Above the lower panels of a mobile robot's base, a horizontal cover must close the gap between the panels and the chassis box. Two alike are used per robot, one for each half of the base, so 120 a year. The datum is the base's centre at floor level. The panels end at 204 mm and follow a plan of 820 × 580 mm with ends of 450 mm radius and corners of 190 mm. The chassis box reaches 243 mm lengthwise and 214 mm to each side. Four posts with M4 threads end at 225 mm, at 200 mm along and ±266 across, and at 368 along and ±88 across. A laser scanner looks out just above, from 250 mm up. The cover bears no load but dust and the odd hand.

The scanner leaves little height, so the cover is a shallow tray turned upside down: rim at 205 mm, top at 228 mm. Thermoformed ABS suits that, since a draw of 23 mm hardly thins the sheet and the tool is cheap to make.

The tool forms the whole rim of the base at once, and a cut across the middle gives both covers from one sheet, with a 2 mm gap between them. The sides lean 2° so that they leave the tool, and the upper edge is rounded to 14 mm.

The wall is 3 mm, so on posts that end at 225 mm the top comes to 228 mm, 22 mm under the scanner's view. A routed opening clears the chassis box by 3 mm at the sides and 5 mm at the end. Four 4.5 mm holes sit over the posts.

CAD program (CadQuery, mm):

```python
"""Ledge."""

import math
import cadquery as cq

BASE_L, BASE_W = 820, 580
END_R, CORNER_R = 450, 190  # the plan: a shallow arc at each end, blended into the sides; the rear end is like the front one
LEDGE_Z = 205
LEDGE_TOP = 228
COVER_WALL, COVER_DRAFT, COVER_EDGE = 3, 2, 14  # the upright sides lean so that they leave the forming tool
CLEAR = {3: 3.4, 4: 4.5, 5: 5.5, 6: 6.6, 8: 9, 10: 11, 12: 13}
WEB_Y = 210
WEB_T = 4
WEB_HALF = 243
LEDGE_POSTS = [(200, -266), (368, -88), (368, 88), (200, 266)]


def sin(degrees):
    return math.sin(math.radians(degrees))


def cos(degrees):
    return math.cos(math.radians(degrees))


def tan(degrees):
    return math.tan(math.radians(degrees))


def block(x, y, z):
    """A box between the limits given along each axis."""
    return cq.Workplane("XY", origin=(x[0], y[0], z[0])).box(x[1] - x[0], y[1] - y[0], z[1] - z[0], centered=False)


CORNER_Y = BASE_W / 2 - CORNER_R
END_TURN = math.degrees(math.asin(CORNER_Y / (END_R - CORNER_R)))  # where the end's arc meets the corner's
END_X = BASE_L / 2 - END_R
CORNER_X = END_X + (END_R - CORNER_R) * cos(END_TURN)


def rim_point(angle, inward=0):
    """The point of the plan's +x end whose outward normal stands at this angle to x."""
    if abs(angle) <= END_TURN:
        return END_X + (END_R - inward) * cos(angle), (END_R - inward) * sin(angle)
    return CORNER_X + (CORNER_R - inward) * cos(angle), math.copysign(CORNER_Y, angle) + (CORNER_R - inward) * sin(angle)


def plan(z, inward=0):
    marks = [-90, -END_TURN, END_TURN, 90]
    outline = cq.Workplane("XY", origin=(0, 0, z)).moveTo(*rim_point(-90, inward))
    for a, b in zip(marks, marks[1:]):
        outline = outline.threePointArc(rim_point((a + b) / 2, inward), rim_point(b, inward))
    x, y = rim_point(90, inward)
    outline = outline.lineTo(-x, y)
    marks.reverse()
    for a, b in zip(marks, marks[1:]):
        (mid_x, mid_y), (end_x, end_y) = rim_point((a + b) / 2, inward), rim_point(b, inward)
        outline = outline.threePointArc((-mid_x, mid_y), (-end_x, end_y))
    return outline.close().val()


def drafted_plan(bottom, top, inward, datum):
    """The plan as a solid that leans in by the covers' draft from the datum height."""
    wires = [plan(z, inward + (z - datum) * tan(COVER_DRAFT)) for z in (bottom, top)]
    return cq.Workplane(obj=cq.Solid.makeLoft(wires, True))


def ledge_skin(wall=0):
    body = drafted_plan(LEDGE_Z - 10, LEDGE_TOP - wall, wall, LEDGE_Z)
    return body.faces(">Z").edges().fillet(COVER_EDGE - wall)


def notch(x, half, corner=11):
    """A routed opening from above, between limits in x."""
    return block(x, (-half, half), (0, LEDGE_TOP + 1)).edges("|Z").fillet(corner)


LEDGE_NOTCH = ((-30, WEB_HALF + 5), WEB_Y + WEB_T + 3, 7)

ledge = (
    ledge_skin()
    .cut(ledge_skin(COVER_WALL))
    .intersect(block((1, BASE_L), (-BASE_W, BASE_W), (LEDGE_Z, LEDGE_TOP)))
    .cut(notch(*LEDGE_NOTCH))
    .copyWorkplane(cq.Workplane("XY", origin=(0, 0, LEDGE_TOP)))
    .pushPoints(LEDGE_POSTS)
    .hole(CLEAR[4])
)

result = ledge
```
